The moving jaw of our pipe wrench reaches round the pipe and pulls it against a fixed jaw. Datum: shank axis, and front face of the nut that holds it, jaws nearly shut.

Nut: 26 mm long, right-hand single-start trapezoidal thread, pitch 5.5, flanks 50° included, bore 27, grooves to 31.5 mm. The shank slides and rocks 7° in a passage 17.5 mm wide, which must stop it turning. Springs press on its top and bottom edges.

The fixed jaw's face is 28 mm wide. It starts 84 mm ahead of the nut and 30 mm below the axis, runs 47 mm down, and leans 11.5° back toward the nut. Keep the faces spread 7.5° toward the mouth. Pipes: 48.3 to 88.9 mm.

A fitter's full weight loads the teeth with 31 kN, 50 mm below the axis, or 40 kN at 43 mm with the pipe pushed deep. The load points forward and slants down from the shank's line, by 20° in mid-jaw and 17° with the pipe deep. No permanent set wanted. 20,000 yearly, outdoors.

Bending in the neck, between head and shank, governs. I make it 16 mm thick and 29.5 deep, about 2000 mm³. In mid-jaw it sees about 765 MPa, so the part is forged 42CrMo4 with teeth, throat and neck induction hardened 3 mm deep. The core below sees about 620 MPa and yields near 650. With the pipe deep it reaches 715, so that case is missed unless the whole hook is first hardened and tempered.

The 16 mm shank has 1.5 mm of side play. Its narrow edges are turned to 31 mm and threaded 2.25 mm deep; the thread runs out on the flat sides. The shank reaches 115 mm behind the datum, enough for the largest pipe, with a round tail and tapered last crests to start the nut. A sunk panel lightens each side.

The toothed face leans 4 degrees, which leaves the 7.5-degree spread. The teeth are 3.9 mm apart, with steep flanks toward the shank. Finish: phosphate and oil.

The part in FreeCAD (millimetres):

```python
"""Hook jaw."""

from math import copysign, cos, radians, sin, tan
import FreeCAD as App
import Part
from FreeCAD import Vector

FORGE_DRAFT = 5
HOUSING_T = 28
THREAD_D, PITCH, THREAD_DEPTH, THREAD_ANGLE = 31, 5.5, 2.25, 50
THREAD_X = -5  # the groove begins here, on the far flat of the shank, just ahead of the nut with the jaws shut
ROOT_W = 1.8
ROOT_R = 0.5
ROOT_D = THREAD_D - 2 * THREAD_DEPTH
LONG_FLANK, STEEP_FLANK = 42, 62
JAW_W = HOUSING_T
TILT = 4
SHANK_T, SHANK_STOCK, SHANK_R = 16, 1.5, 4.5
SHANK_END, SHANK_END_R, LEAD_X, LEAD_DROP = 115, 15, 95, 1.5  # from LEAD_X to the end the crests fall by LEAD_DROP, to start the nut
PANEL_X, PANEL_H, PANEL_DEPTH, PANEL_SLOPE = (-48, 106.5), 15.5, 4, 30
NECK_X, NECK_TOP, NECK_BOTTOM = -90, 15, -14.5
RUN_OUT, FULL_X = -68, -56  # the turned edges run out into the full neck between these
BACK = [(-72, 15.6, 12), (-117, 15.6, 29), (-112.5, -43, 70), (-93, -74.7, 9), (-74, -74.7, 3)]
PAD = [(-83, -2, 6.5), (-97.5, -2, 6.5), (-96.5, -43, 70), (-95, -74.7, 11), (-78, -74.7, 3)]
SWELL = [(0, 0), (3, 0.015), (5.5, 0.07), (7.5, 0.2), (9, 0.42), (10.5, 0.72), (12, 0.92), (JAW_W / 2, 1)]  # height, share of the way
MOUTH = [(-78.5, -80, 0), (-82, -29, 3), (-86, -26, 3), (-86, NECK_BOTTOM, 9), (-40, NECK_BOTTOM, 0), (-40, -80, 0)]
HOOK_TEETH = ((-84.6, -25.5, 0), 180 + TILT, 3.9, 13)  # first tip, direction, pitch, gaps


def outline(points, z=0, shift=0):
    """A closed wire through points: (x, y, r) is a corner rounded by r.

    It lies at height z, with every side moved by shift to the left of its run.
    """
    corners = [Vector(x, y, z) for x, y, _ in points]
    count = len(corners)
    bends = []
    for i, (_, _, r) in enumerate(points):
        back = (corners[i - 1] - corners[i]).normalize()
        ahead = (corners[(i + 1) % count] - corners[i]).normalize()
        turn = ahead.cross(back).z  # sine of the turn, positive to the left
        corner = corners[i] + (ahead + back) * (shift / turn)
        if r:
            r -= copysign(shift, turn)
            reach = r * tan(ahead.getAngle(back * -1) / 2)
            centre = corner + (ahead + back) * (r / abs(turn))
            middle = centre + (corner - centre).normalize() * r
            bends.append((corner + back * reach, middle, corner + ahead * reach))
        else:
            bends.append((corner, None, corner))
    edges = []
    for i in range(count):
        start, middle, end = bends[(i + 1) % count]
        edges.append(Part.LineSegment(bends[i][2], start).toShape())
        if middle:
            edges.append(Part.Arc(start, middle, end).toShape())
    return Part.Wire(edges)


def drafted(points, height):
    """A solid up from the outline of points, its sides leaning to the left of their run by the forging draft."""
    top = outline(points, height, height * tan(radians(FORGE_DRAFT)))
    return Part.makeLoft([outline(points), top], True, True)


def slot(x0, x1, r, z):
    """A slot at height z, its ends of radius r centred on x0 and x1."""
    return Part.Wire([
        Part.LineSegment(Vector(x0, -r, z), Vector(x1, -r, z)).toShape(),
        Part.Arc(Vector(x1, -r, z), Vector(x1 + r, 0, z), Vector(x1, r, z)).toShape(),
        Part.LineSegment(Vector(x1, r, z), Vector(x0, r, z)).toShape(),
        Part.Arc(Vector(x0, r, z), Vector(x0 - r, 0, z), Vector(x0, -r, z)).toShape(),
    ])


def thread_grooves(r_floor, r_open, floor_w, start, stop, corner_r=0):
    """One groove a turn about Z, from start to stop: floor_w wide at r_floor, widening toward r_open."""
    open_w = floor_w + 2 * abs(r_open - r_floor) * tan(radians(THREAD_ANGLE / 2))
    profile = outline([(r_floor, -floor_w / 2, corner_r), (r_open, -open_w / 2, 0), (r_open, open_w / 2, 0), (r_floor, floor_w / 2, corner_r)])
    profile.rotate(Vector(0, 0, 0), Vector(1, 0, 0), 90)
    turn = Part.makeHelix(PITCH, PITCH, r_floor).makePipeShell([profile], True, True)
    return [turn.translated(Vector(0, 0, start + k * PITCH)) for k in range(int((stop - start) / PITCH) + 1)]


def tooth_roots(pitch, gaps):
    """The root of each gap, for tips that lie along +Y with the metal toward +x."""
    run = 1 / tan(radians(LONG_FLANK))
    depth = pitch / (run + 1 / tan(radians(STEEP_FLANK)))
    return [(depth, k * pitch + depth * run) for k in range(gaps)]


def tooth_gaps(tip, angle, pitch, gaps):
    """All that the cutter takes from a jaw's face."""
    roots = tooth_roots(pitch, gaps)
    saw = [p for k, root in enumerate(roots) for p in ((0, k * pitch), root)]
    first = (-10 * sin(radians(LONG_FLANK)), -10 * cos(radians(LONG_FLANK)))
    last = (roots[-1][0] - 10 * sin(radians(STEEP_FLANK)), roots[-1][1] + 10 * cos(radians(STEEP_FLANK)))
    points = [Vector(x, y, -JAW_W) for x, y in [first, *saw[1:], last, first]]
    cutter = Part.Face(Part.makePolygon(points)).extrude(Vector(0, 0, 2 * JAW_W))
    cutter.rotate(Vector(0, 0, 0), Vector(0, 0, 1), angle)
    cutter.translate(Vector(*tip))
    return cutter


def head_level(z, share):
    """The outline of the hook's head at height z, on the way from its back to its pad."""
    corners = [tuple(b + share * (p - b) for b, p in zip(back, pad)) for back, pad in zip(BACK, PAD)]
    return outline(corners, z, z * tan(radians(FORGE_DRAFT)))


def hook_forging():
    """The hook as forged, with stock on the teeth and on the edges of the shank."""
    h = THREAD_D / 2 + SHANK_STOCK
    head = Part.makeLoft([head_level(*row) for row in SWELL], True, False, False, 8)
    mouth = drafted(MOUTH, JAW_W / 2 + 1)
    shank = drafted([(NECK_X, NECK_BOTTOM, 6), (RUN_OUT, NECK_BOTTOM, 30), (FULL_X, -h, 30), (SHANK_END, -h, SHANK_END_R),
                     (SHANK_END, h, SHANK_END_R), (FULL_X, h, 30), (RUN_OUT, NECK_TOP, 30), (NECK_X, NECK_TOP, 8)], SHANK_T / 2)
    top = max(shank.Faces, key=lambda f: f.CenterOfMass.z)
    shank = shank.makeFillet(SHANK_R, top.Edges)
    r = PANEL_H / 2
    x0, x1 = PANEL_X[0] + r, PANEL_X[1] - r
    floor_r = r - PANEL_DEPTH * tan(radians(PANEL_SLOPE))
    panel = Part.makeLoft([slot(x0, x1, r, SHANK_T / 2), slot(x0, x1, floor_r, SHANK_T / 2 - PANEL_DEPTH)], True, True)
    floor = min(panel.Faces, key=lambda f: f.CenterOfMass.z)
    panel = panel.makeFillet(PANEL_DEPTH, floor.Edges)
    half = head.cut(mouth).fuse(shank).cut(panel)
    return half.fuse(half.mirror(Vector(0, 0, 0), Vector(0, 0, 1))).removeSplitter()


forging, r = hook_forging(), THREAD_D / 2
grooves = thread_grooves(ROOT_D / 2, THREAD_D / 2 + 0.3, ROOT_W, THREAD_X, SHANK_END, ROOT_R)
turning_points = [(RUN_OUT, r), (LEAD_X, r), (SHANK_END, r - LEAD_DROP), (SHANK_END, 2 * r), (RUN_OUT, 2 * r), (RUN_OUT, r)]
turning = Part.Face(Part.makePolygon([Vector(x, 0, z) for x, z in turning_points])).revolve(Vector(0, 0, 0), Vector(1, 0, 0), 360)
hook = forging.cut(tooth_gaps(*HOOK_TEETH)).cut(turning)
along_shank = [groove.rotated(Vector(0, 0, 0), Vector(0, 1, 0), 90) for groove in grooves]

result = hook.cut(along_shank)
Part.show(result)
```
